- Stops a switch's spring cam from being cocked while its plug contacts are only part way in.
- Datum: x from the box's handle end, z from its back. The piece slides along x in one upright plane.
- Spring cam: a plate at x 17.5 to 21.5. It must be blocked there between z 36 and 54, and be free when the contacts are fully in or fully out. It pushes sideways with up to 410 N.
- Control cam: axis at x 385, z 126; radius 27 with the contacts fully in or out, 33 on their way.
- Guides: slots 4.6 wide; one at x 37 to 43, 18.6 high about z 45; one at x 341 to 344, 12.6 high about z 126.
- Return spring: hooked at x 341, z 111, pulling toward the control cam with 13 to 21 N; its coils need 36 mm.
- In the way: a frame foot up to x 77, z 7.5; cables above z 40, from x 80 to 264; a moulded base above z 65, from x 45 to 264.
- 1,500 a year.

The two cams are some 335 mm apart and at different heights, with cables between them. A flat bar can still join them if it is cut to a cranked outline: level at the nose, down behind the frame's foot, along at z 10 to 22 under the cables, and up a riser at x 293 to 305. I laser-cut it in one piece from 4 mm S355, which slides in the 4.6 mm slots.

The rounded tip rests on the control cam at x 358. The nose then ends at x 23, 1.5 mm clear of the spring cam. When the control cam pushes it 6 mm, the nose reaches x 17 and covers the cam's full thickness.

The nose is 18 mm high, because the cam bends it sideways over the frame: 410 x 17.5 = 7.2 N m, or 150 MPa. The rest is 12 mm wide. The frame's slot is loose, so most of that moment runs on into it: up to 7.2 N m, or 225 MPa, against a yield of 355. A 3 mm hole at x 300 takes the spring.

The part in CadQuery (millimetres):

```python
"""Lock bar, drawn flat: y here is the height z from the box's back.

While the plug contacts are on their way, its nose stops the spring cam from being cocked; with the switch on, that cam stops the bar in turn.
"""

import cadquery as cq

PLATE = 4
CATCH_PIVOT = (-18, 152)
CATCH_ANCHOR = (18, 138)
CATCH_TAIL = -4
SHOULDER = 8
SPRING_ROOM = CATCH_ANCHOR[0] - SHOULDER / 2 - CATCH_PIVOT[0] - CATCH_TAIL
SPRING_EYE = 5
CAM_X = 17.5
STAB_X = 385
ASSIST_Z = 126
EAR_X = 44
LOCK_SPRING_Z = 111
LOCK_BAR = 12
LOCK_NOSE = (36, 54)
LOCK_GAP = 1.5
LOCK_CAM_R = 27

(low, high), w, nose, tip = LOCK_NOSE, LOCK_BAR, CAM_X + PLATE + LOCK_GAP, STAB_X - LOCK_CAM_R
riser, under, over, run = STAB_X - EAR_X - SPRING_ROOM, ASSIST_Z - w / 2, ASSIST_Z + w / 2, 10

bar = (
    cq.Workplane("XY")
    .polyline([(nose, low), (64, low), (78, run), (riser, run), (riser, under), (tip - 7, under), (tip - 3, ASSIST_Z), (tip - 7, over),
               (riser - w, over), (riser - w, run + w), (86, run + w), (68, high), (nose, high)])
    .close()
    .extrude(PLATE)
    .edges("|Z")
    .fillet(1.5)
)
tip_arm = cq.Workplane("XY").center(tip - 7.5, ASSIST_Z).slot2D(9 + 6, 6).extrude(PLATE)
spring_hole = cq.Workplane("XY").center(riser - SPRING_EYE, LOCK_SPRING_Z).circle(3 / 2).extrude(PLATE)

result = bar.union(tip_arm).cut(spring_hole)
```
